Joins a boom's tilting wrist to the swivel drive of the washing head below. Datum: the swivel axis.
- Above: two upright cheeks, 10 thick and 200 wide, with inner faces 172 apart, centred on the datum.
- Below: the swivel drive, on four M12 bolts in a 170 x 100 rectangle, the long side along the cheeks.
- Also below: a stop bar, 12 thick and 80 wide at its root, 128 behind the axis. It takes about 7 kN.
- Two 26 mm hoses, one of 16 and a cable of 8 pass down about 255 in front of the axis. They must be kept together as the wrist tilts.
- The tilt drive can load the joint with 1,950 N m.
- Wet, outdoors; weight here costs reach. 12 a year.

All these neighbours meet in one plane, so a flat plate does the job. I laser-cut it from 12 mm S355. The tilt moment pulls on two bolts at a time: 1,950 / 0.17 / 2 = 5.7 kN each, 36 mm inside a cheek. On about 100 mm of plate that makes some 85 MPa.

The plate is 224 mm wide, which leaves 16 mm outside each cheek for its weld. Behind, it runs to 144 mm from the axis, so the stop bar has metal on both sides.

In front it grows a tapering nose, 335 mm from the axis, with a window of 113 x 92 mm. The hoses drop through it and can't stray sideways into the swivel drive. The window's corners have 20 mm radii. The laser leaves its edges square, and the hoses would chafe on them at every tilt, so they are ground to a radius of 3 mm on both faces, all round the window, before the plate is painted. A bolted guide would do the same with more pieces. The bolt holes are 13.5 mm, plain, because the threads are in the drive.

The model, in CadQuery:

```python
"""Yoke base. Its nose guides the hoses that go down to the head."""

import cadquery as cq

STOP_R = 128
YOKE_T = 12
SWIVEL_BOLTS = (170, 100)
CLEAR = {5: 5.5, 6: 6.6, 8: 9, 10: 11, 12: 13.5, 14: 15.5, 16: 17.5}

outline = [(-STOP_R - 16, -112), (115, -112), (335, -62), (335, 62), (115, 112), (-STOP_R - 16, 112)]

window = (
    cq.Workplane("XY", origin=((205 + 318) / 2, 0, 0))
    .rect(318 - 205, 92)
    .extrude(-YOKE_T)
    .edges("|Z")
    .fillet(20)
)

part = (
    cq.Workplane("XY")
    .polyline(outline)
    .close()
    .extrude(-YOKE_T)
    .edges("|Z and (not (<X or >X))")
    .fillet(60)
    .edges("|Z and <X")
    .fillet(45)
    .edges("|Z and >X")
    .fillet(20)
    .faces(">Z")
    .workplane(origin=(0, 0, 0))
    .rect(*SWIVEL_BOLTS, forConstruction=True)
    .vertices()
    .hole(CLEAR[12])
    .cut(window)
)

# The window's edges are rounded on both faces, so that they don't chafe the hoses
result = (
    part.faces("|Z")
    .edges(cq.selectors.BoxSelector((200, -50, -YOKE_T - 1), (320, 50, 1)))
    .fillet(3)
)
```
